Under the nose of a slope mower hangs a rubber curtain, 700 mm wide, that stops stones thrown forward. At each end it needs a fixed guard, so that brush can't catch the curtain's edge and fold it back. Heights are from the ground: the guard hangs from the flat underside of a 50 mm cross tube at 450 mm, and the curtain's lower edge is at 260 mm. It stands beside the curtain's end without touching it. Saplings push rearward on its lower end with 200 N as the machine drives on. Weather and wet grass all year; 400 a year.

It is a cantilever 190 mm long, from the tube down to the curtain's lower edge. 200 N at its tip makes 38 N m at the weld.

A flat strip 50 mm wide and 2 mm thick has a section modulus of only 33 mm³, so it would fold at once. The same sheet with a 14 mm flange bent along each edge gives about 205 mm³ and 185 MPa, which S235 carries. The two bends do the work of a much thicker plate.

The post is laser cut, folded to a channel 50 mm wide and 14 mm deep, and welded under the tube, which is wide enough to take the whole section. Its 50 mm width meets the brush beside the rubber's edge. It is coated together with the frame.

The model, in build123d:

```python
"""Curtain post."""

from functools import cache
from itertools import pairwise
from math import radians, tan
from build123d import *

tube = 50
frame_top = 500
curtain_bottom = 260
curtain_post_w, curtain_post_leg, curtain_post_t = 50, 14, 2
FRONT = (0, -1, 0)


def clipped(points, origin, way):
    """The part of a polygon that lies toward way from origin."""
    kept = []
    for a, b in pairwise(points + points[:1]):
        da, db = (a - origin).dot(way), (b - origin).dot(way)
        if da >= 0:
            kept.append(a)
        if da * db < 0:
            kept.append(a + (b - a) * (da / (da - db)))
    return kept


def fold(t, r, thick, base, *flanges):
    """Sheet metal of thickness t and bend radius r, from the corners of its panels on one face of the sheet.

    The base is thickened toward `thick`; a flange's first two corners lie on an edge of an earlier panel.
    """
    drawn = [[Vector(p) for p in panel] for panel in (base, *flanges)]
    middles = [sum(panel, Vector()) / len(panel) for panel in drawn]
    normal = (drawn[0][0] - middles[0]).cross(drawn[0][1] - middles[0]).normalized()
    normals, panels, bends = [normal if normal.dot(Vector(thick)) > 0 else -normal], list(drawn), []
    for k, (a, b, *_) in enumerate(drawn[1:], 1):
        along = (b - a).normalized()
        parent = next(i for i in range(k) if sum((p - a).cross(along).length < 1e-4 for p in drawn[i]) > 1)
        back, out = ((m - a - along * (m - a).dot(along)).normalized() for m in (middles[parent], middles[k]))
        n, angle, axis = normals[parent], (-back).get_angle(out), out.cross(back).normalized()
        radius = r + t if out.dot(n) > 0 else -r
        setback = abs(radius) * tan(radians(angle / 2))
        normals.append(n.rotate(Axis((0, 0, 0), axis), angle))
        panels[parent] = clipped(panels[parent], a + back * setback, back)
        panels[k] = clipped(panels[k], a + out * setback, out)
        bends.append((a, along, n, angle, Axis(a + back * setback + n * radius, axis), setback, (parent, back), (k, out)))
    solids = [Solid.extrude(Face(Wire.make_polygon(panel)), n * t) for panel, n in zip(panels, normals)]
    for a, along, n, angle, axis, setback, *ends in bends:
        spans = [[(p - a).dot(along) for p in panels[i] if abs((p - a).dot(way) - setback) < 1e-4] for i, way in ends]
        p, q = (a + ends[0][1] * setback + along * s for s in (max(map(min, spans)), min(map(max, spans))))
        solids.append(Solid.revolve(Face(Wire.make_polygon([p, q, q + n * t, p + n * t])), angle, axis))
    add(solids[0].fuse(*solids[1:], tol=1e-4).clean())


def ribbon(line, width):
    """Panels for fold: a strip that follows line, with the vector width centred on it."""
    half = Vector(width) / 2
    return [[Vector(a) - half, Vector(a) + half, Vector(b) + half, Vector(b) - half] for a, b in pairwise(line)]


@cache
def make_curtain_post():
    """Hangs at an end of the curtain, and fends brush off its edge.

    z is up, from the middle of its length, 355 above the ground; y = 0 is the web's rear face, and the flanges point forward, to -y.
    """
    half = curtain_post_w / 2
    line = [(-half, -curtain_post_leg, 0), (-half, 0, 0), (half, 0, 0), (half, -curtain_post_leg, 0)]
    with BuildPart() as post:
        left, web, right = ribbon(line, (0, 0, frame_top - tube - curtain_bottom))
        fold(curtain_post_t, curtain_post_t, FRONT, web, right, left[::-1])
    return post.part


result = make_curtain_post()
```
